This is the frame-side half of a drone arm's folding joint; 1,800 a year. Datum: the arm's axis at the pin's station, x outward, z up.

- Arm tube: 30 mm outside, 27 mm bore, ending at x = -16.
- Pin: 5 mm, upright, at y = -19. Its head and nut side stand 30 mm apart, centred on z = 0.
- Outer half: fills y < 0 beyond x = 9, and the full round from x = 44.5. Its tongue on the pin is 12.8 mm thick and 10 mm wide with a round end, and has a 0.5 mm friction washer on each face. It folds towards -y and must stop at 0 and 130 degrees.
- Lock sleeve: slides on from outboard. Its conical bore goes from 37.67 mm at x = 34 to 36.33 mm at x = 42 and must wedge both halves together.
- A wire guide, 24.7 mm in diameter, lies inside.

The rotor lifts with up to 117 N at x = 270. Wet, with spray chemicals.

Tube seat, bore and cone share one axis, so I turn them first from 6061-T6 bar and then mill the lug, the slot and the open half. Anodising resists the spray.

The tube sits 30 mm deep, one diameter, in a 30.15 mm bore that leaves room for epoxy. A 3 mm dowel crosses it at x = -31. The socket is weakest there: 117 N × 0.301 m / 1,298 mm³ = 27 MPa.

Beyond x = 8.5 only the half with y > 0 remains. Its flat face at y = 0 stops the straight arm. The outside tapers from 38 mm at x = 32 towards 36 mm at x = 44, to fit the sleeve.

The slot is 13.84 mm wide, for tongue, washers and 0.04 mm of play, and leaves two ears of 8 mm. Its floor lies at x = -10.7, which is 5 / tan 25°. There the tongue's flank meets it at 130 degrees.

The pin's bore is reamed. A 25 mm bore takes the wire guide.

The model, in OpenSCAD:

```openscad
// Inner hinge.

$fn = 96;
eps = 0.01;

LEAD_IN = 0.5;
TUBE_SEAT = 30.15;
WIRE_BORE = 25;
FOLD_ANGLE = 130;
PIN_Y = -19;
PIN_D = 5;
FRICTION_WASHER = [5.1, 10, 0.5];
KNUCKLE_R = 5;
EAR_Z = 15;
TONGUE_T = 12.8;
TONGUE_PLAY = 0.02;
LUG_FILLET = 8;
SLOT_W = TONGUE_T + 2 * (FRICTION_WASHER[2] + TONGUE_PLAY);
DOWEL_D = 3;
INNER_FACE = 8.5;
SLOT_FLOOR = -KNUCKLE_R / tan((180 - FOLD_ANGLE) / 2);
HINGE_D = 38;
SOCKET_D = 34;
LOCK_D = 36;
INNER_START = -46;
INNER_COLLAR = -16;
INNER_DOWEL = -31;
CONE_START = 32;
SCARF_END = 44;

function cone_radius(x) =
    (HINGE_D - (HINGE_D - LOCK_D) * (x - CONE_START) / (SCARF_END - CONE_START)) / 2;

INNER_OUTSIDE = [
    [INNER_START, SOCKET_D / 2 - LEAD_IN],
    [INNER_START + LEAD_IN, SOCKET_D / 2],
    [INNER_COLLAR, SOCKET_D / 2],
    [INNER_COLLAR, HINGE_D / 2],
    [CONE_START, HINGE_D / 2],
    [SCARF_END - 1, cone_radius(SCARF_END - 1)],
    [SCARF_END, LOCK_D / 2 - 1]
];

// A tube's seat as [x, radius], from the mouth to the wire bore.
SOCKET_MOUTH = [
    [INNER_START - eps, TUBE_SEAT / 2 + LEAD_IN + eps],
    [INNER_START + LEAD_IN, TUBE_SEAT / 2],
    [INNER_COLLAR, TUBE_SEAT / 2],
    [INNER_COLLAR, WIRE_BORE / 2 + LEAD_IN],
    [INNER_COLLAR + LEAD_IN, WIRE_BORE / 2]
];
INNER_MOUTH = [
    [SCARF_END - LEAD_IN, WIRE_BORE / 2],
    [SCARF_END + eps, WIRE_BORE / 2 + LEAD_IN + eps]
];

// A round piece about X, from half its section as [x, radius], closed along the axis.
module round_piece(points) {
    section = concat([[points[0][0], 0]], points, [[points[len(points) - 1][0], 0]]);
    rotate([0, 90, 0])
        rotate_extrude()
            polygon([for (p = section) [p[1], p[0]]]);
}

// The barrel and the lug that carries the pin, seen along the arm.
module lug_outline(half_height) {
    offset(r = -LUG_FILLET)
        offset(delta = LUG_FILLET) {
            circle(d = HINGE_D);
            translate([PIN_Y - KNUCKLE_R, -half_height])
                square([KNUCKLE_R - PIN_Y, 2 * half_height]);
        }
}

// Rounds the free corner of the ears.
module knuckle_cutter() {
    translate([INNER_FACE - KNUCKLE_R, PIN_Y, -HINGE_D / 2])
        linear_extrude(HINGE_D)
            difference() {
                translate([0, -KNUCKLE_R - eps])
                    square(KNUCKLE_R + eps);
                circle(KNUCKLE_R);
            }
}

difference() {
    union() {
        round_piece(INNER_OUTSIDE);
        translate([INNER_COLLAR, 0, 0])
            rotate([90, 0, 90])
                linear_extrude(INNER_FACE - INNER_COLLAR + eps)
                    lug_outline(EAR_Z);
    }

    round_piece(concat(SOCKET_MOUTH, INNER_MOUTH));

    // The outer hinge fills one half, and its tongue the slot, whose floor is the stop of the folded arm.
    for (cut = [[INNER_FACE, 2 * HINGE_D], [SLOT_FLOOR, SLOT_W]])
        translate([cut[0], -HINGE_D, -cut[1] / 2])
            cube([2 * SCARF_END, HINGE_D, cut[1]]);

    knuckle_cutter();

    translate([0, PIN_Y, 0])
        cylinder(d = PIN_D, h = HINGE_D, center = true);
    translate([INNER_DOWEL, 0, 0])
        cylinder(d = DOWEL_D, h = SOCKET_D + 2 * eps, center = true);
}
```
